- Houses a robot's shoulder motor and carries the belt case above it.
- Datum: shoulder axis, on the base's top face; x to the rear.
- Base: M6 screws from below at (188, ±74) and (131, ±44); 5 mm dowels at (180, ±80). Cables rise through x 138 to 179, y ±60.
- Belt case, at z = 105: M5 screws at (138, ±43) and (186, ±42); 6 mm dowels at (174, ±48).
- Motor: axis at x = 162.5, 60 mm square, 104 mm long, lowered from above and hung from z = 115. It slides 2 mm each way along x.
- Its plug, and two leads opposite, pass at x = 156, out to y = ±48.
- Load: 1.8 kN sideways on the case, 55 mm from the axis, when the drive pushes on its stop.
- A control box stands at x = 208; the arm's hub turns at R72.
- A 26 × 40 mm rating plate goes on the −y side.
- Indoors; 200 a year.

This is a hollow housing with thick places only where screws go, which suits a sand casting in A356. At 200 a year a pattern and core box cost less than milling out a block.

The walls are nominally 5 mm. The top is 18 mm thick, so the M5 threads can be 13 mm deep, and bosses of the same height take the M6 screws from below.

A 68 × 66 mm window lets the motor down and leaves room for its 2 mm of slide. A notch on each side passes the plug and the leads, so the motor can be wired on the bench. The body is wide at the foot and narrows to a neck under the belt case.

Both ends are faced. At the foot, one dowel has a round hole and the other a slot pointing at it, so the pair fits however their spacing varies. A raised pad takes the rating plate. It stands 1.2 mm proud and runs down to z = 0, and its sides lean by 1.5°. If it ended 15 mm above the foot, it would catch in the sand when the pattern is drawn out by the foot.

The inside corners at the neck's foot, under the top and round the bosses have a 2 mm radius, and the 18 mm high bosses narrow upward by 1.5° of draft. With sharp corners and straight bosses the casting may crack there and the core may tear. The chamfer round the shoulder is 4 mm: at 5 mm its edge would lie less than 2 mm from the neck's front corners, too near for the radius.

The model, in CadQuery:

```python
"""Turret."""

import math
import cadquery as cq

PITCH = {3: 0.5, 4: 0.7, 5: 0.8, 6: 1, 8: 1.25, 10: 1.5, 14: 2}  # ISO 261 coarse threads
PILOT_SLIP = 0.02  # the dowel slot is wider than its dowel by this much
DOWEL_FLOAT = 1  # the second dowel of a pair stands in a slot, free by this much each way along the line to the first
DRAFT, BLEND = 1.5, 2  # of sand castings: degrees, and the radius of inside corners
BASE_R = 90
TURRET_R, TURRET_CENTRE, TURRET_REAR, TURRET_WALL = 94, 203, 205, 5
TURRET_H, TURRET_SHOULDER, TURRET_CHAMFER = 105, 71, 4
NECK_FRONT, NECK_Y, NECK_R = 123, 56, 30
TURRET_PAD = (143, 169, 0, 55)  # x and z of the rating plate's pad, which runs down to the foot so that the pattern draws
TURRET_SCREWS = [(188, -74), (188, 74), (131, -44), (131, 44)]
TURRET_DOWELS, TURRET_DOWEL_D, TURRET_DOWEL_DEPTH = [(180, -80), (180, 80)], 5, 7
TURRET_BOSS_H, TURRET_DECK = 18, 18
HTD5 = dict(pitch=5, teeth=30, belt_teeth=95)
J1_MOTOR_X = (HTD5["belt_teeth"] - HTD5["teeth"]) * HTD5["pitch"] / 2
MOTOR_WINDOW, NOTCH_X, NOTCH_W, NOTCH_Y = (68, 66), 156, 17, 48  # the motor slides 2 each way; its power plug with its lead, and the elbow's cables, pass in the notches
CASE_SCREWS = [(138, -43), (138, 43), (186, -42), (186, 42)]
CASE_DOWELS, CASE_DOWEL_D = [(174, -48), (174, 48)], 6


def polar(r, angle, centre=(0, 0)):
    return centre[0] + r * math.cos(math.radians(angle)), centre[1] + r * math.sin(math.radians(angle))


def outline(*points):
    """A closed wire through the points; the third number rounds that corner."""
    face = cq.Face.makeFromWires(cq.Wire.makePolygon([cq.Vector(x, y, 0) for x, y, r in points], close=True))
    for x, y, r in points:
        corner = min(face.Vertices(), key=lambda v: math.hypot(v.X - x, v.Y - y))
        face = face.fillet2D(r, [corner])
    return face.outerWire()


def band(*circles):
    """The wire of a band, drawn taut round circles (x, y, radius) listed anticlockwise."""
    pairs = list(zip(circles, circles[1:] + circles[:1]))
    turns = [math.degrees(math.atan2(b[1] - a[1], b[0] - a[0]) - math.acos((a[2] - b[2]) / math.dist(a[:2], b[:2]))) for a, b in pairs]
    path = cq.Workplane("XY").moveTo(*polar(circles[0][2], turns[-1], circles[0]))
    for k, (a, b) in enumerate(pairs):
        start, end = turns[k - 1], turns[k]
        path = path.threePointArc(polar(a[2], start + (end - start) % 360 / 2, a), polar(a[2], end, a))
        if k < len(pairs) - 1:
            path = path.lineTo(*polar(b[2], end, b))
    return path.close().val()


def ruled(*sections):
    """A body with straight walls through sections (wire, z)."""
    wires = [wire.translate(cq.Vector(0, 0, z)) for wire, z in sections]
    return cq.Workplane(obj=cq.Solid.makeLoft(wires, True))


def drafted(plan, z0, z1, angle=DRAFT):
    """A body from z0 to z1 whose plan(grow) draws in by the draft on the way."""
    return ruled((plan(0), z0), (plan(-abs(z1 - z0) * math.tan(math.radians(angle))), z1))


def hole(d, depth, mouths, z=0):
    """Plugs for round holes with their mouths at height z; a negative depth goes down."""
    return cq.Workplane("XY", origin=(0, 0, z)).pushPoints(mouths).circle(d / 2).extrude(depth)


def tapped(m, depth, mouths, z=0):
    """Blind threads; the tap drill goes three pitches further."""
    drill_depth = depth + math.copysign(3 * PITCH[m], depth)
    return hole(m, depth, mouths, z).union(hole(round(m - PITCH[m], 1), drill_depth, mouths, z))


def dowel_slot(d, dowels, depth):
    """The second dowel's slot points at the first, or at a pilot: it clocks the piece, however their distance scatters."""
    (x0, y0), (x1, y1) = dowels
    width = d + PILOT_SLIP
    angle = math.degrees(math.atan2(y1 - y0, x1 - x0))
    return cq.Workplane("XY").center(x1, y1).slot2D(2 * DOWEL_FLOAT + width, width, angle).extrude(depth)


def motor_window(grow=0):
    """The opening that the shoulder motor hangs through, with a notch on each side."""
    x0, x1, y = J1_MOTOR_X - MOTOR_WINDOW[0] / 2 - grow, J1_MOTOR_X + MOTOR_WINDOW[0] / 2 + grow, MOTOR_WINDOW[1] / 2 + grow
    n0, n1, out = NOTCH_X - NOTCH_W / 2 - grow, NOTCH_X + NOTCH_W / 2 + grow, NOTCH_Y + grow
    half = [(x1, y, 8), (n1, y, 2), (n1, out, 6), (n0, out, 6), (n0, y, 2), (x0, y, 8)]
    return outline(*half, *[(x, -y, r) for x, y, r in half[::-1]])


def turret_plan(grow, chamfer=0):
    """The chamfer leaves out the rear, where the neck stands close to the edge."""
    r, y, rear = TURRET_R + grow - chamfer, BASE_R + grow - chamfer, TURRET_REAR + grow
    shoulder = TURRET_CENTRE - math.sqrt(r * r - y * y)
    wire = (
        cq.Workplane("XY")
        .moveTo(shoulder, y)
        .threePointArc((TURRET_CENTRE - r, 0), (shoulder, -y))
        .lineTo(rear, -y)
        .lineTo(rear, y)
        .close()
        .val()
    )
    face = cq.Face.makeFromWires(wire)
    return face.fillet2D(4, [v for v in face.Vertices() if v.X > rear - 0.01]).outerWire()


def neck_plan(grow):
    front, rear, y = NECK_FRONT - grow, TURRET_REAR - 2.5 + grow, NECK_Y + grow
    return outline((front, -y, NECK_R), (rear, -y, 12), (rear, y, 12), (front, y, NECK_R))


TURRET_WALL_TOP = TURRET_SHOULDER - TURRET_CHAMFER


def turret_body():
    section = lambda z, chamfer=0: (turret_plan(-z * math.tan(math.radians(1)), chamfer), z)
    x0, x1, z0, z1 = TURRET_PAD
    lean = (z1 - z0) * math.tan(math.radians(DRAFT))
    pad = drafted(lambda g: turret_plan(g + 1.2), 0, TURRET_WALL_TOP, 1).intersect(
        cq.Workplane("XZ").polyline([(x0 - lean, z0), (x1 + lean, z0), (x1, z1), (x0, z1)]).close().extrude(BASE_R)
    )
    # the neck's foot is rounded on a wider block, which is then trimmed to the plan
    neck_foot = cq.selectors.BoxSelector(
        (NECK_FRONT - 1, -NECK_Y - 1, TURRET_SHOULDER - 0.1), (TURRET_REAR, NECK_Y + 1, TURRET_SHOULDER + 0.1)
    )
    return (
        cq.Workplane("XY", origin=(TURRET_CENTRE - TURRET_R - 5, -BASE_R - 5, -1))
        .box(TURRET_REAR - TURRET_CENTRE + TURRET_R + 10, 2 * BASE_R + 10, TURRET_SHOULDER + 1, centered=False)
        .union(drafted(neck_plan, TURRET_WALL_TOP - 2, TURRET_H, 1))
        .edges(neck_foot)
        .fillet(BLEND)
        .intersect(
            ruled(
                section(0),
                section(TURRET_WALL_TOP),
                section(TURRET_SHOULDER + 0.5, TURRET_CHAMFER + 0.5),
                section(TURRET_H + 1, TURRET_CHAMFER + 0.5),
            )
        )
        .union(pad)
    )


def turret_room():
    """The motor's room, with bosses for the screws and dowels."""
    (x, y), (front_x, front_y) = TURRET_SCREWS[1::2]
    low_top = TURRET_BOSS_H + 2 * BLEND
    on_wall = lambda p: math.hypot(p.x - TURRET_CENTRE, p.y) > TURRET_R - TURRET_WALL - 2 or p.x > TURRET_REAR - TURRET_WALL - 1
    # the room between the bosses, which narrow upward
    low = drafted(lambda g: turret_plan(g - TURRET_WALL), 0, low_top)
    for side in (-1, 1):
        corner = [(x, y, 7), (TURRET_REAR, y - 2, 7), (TURRET_REAR, BASE_R, 7), (TURRET_DOWELS[1][0] - 6, BASE_R, 7), (*TURRET_DOWELS[1], 6)][::side]
        low = low.cut(drafted(lambda g: band(*[(px, side * py, r + g) for px, py, r in corner]), 0, low_top))
        low = low.cut(drafted(lambda g: band((front_x, side * front_y, 7 + g), (front_x - 12, side * (front_y + 7), 10 + g)), 0, low_top))
    low = low.edges().filter(lambda e: e.BoundingBox().zlen > low_top - 1 and on_wall(e.Center())).fillet(BLEND)
    # over the bosses the wall stands in by another 0.1, so that no faces of the two rooms coincide
    return (
        drafted(lambda g: turret_plan(g - TURRET_WALL - 0.6), TURRET_BOSS_H, TURRET_SHOULDER - TURRET_WALL)
        .faces(">Z")
        .edges()
        .fillet(3)
        .faces("<Z")
        .edges()
        .fillet(BLEND)
        .union(low)
        .union(drafted(lambda g: neck_plan(g - TURRET_WALL), TURRET_WALL_TOP - 4, TURRET_H - TURRET_DECK))
        .faces(">Z")
        .edges()
        .fillet(BLEND)
        .union(drafted(lambda g: motor_window(g + 1.2), TURRET_WALL_TOP - 4, TURRET_H))
    )


result = (
    turret_body()
    .cut(turret_room())
    .cut(tapped(6, 12, TURRET_SCREWS))
    .cut(hole(TURRET_DOWEL_D, TURRET_DOWEL_DEPTH, TURRET_DOWELS[:1]))
    .cut(dowel_slot(TURRET_DOWEL_D, TURRET_DOWELS, TURRET_DOWEL_DEPTH))
    .cut(tapped(5, -13, CASE_SCREWS, TURRET_H))
    .cut(hole(CASE_DOWEL_D, -7, CASE_DOWELS, TURRET_H))
)
```
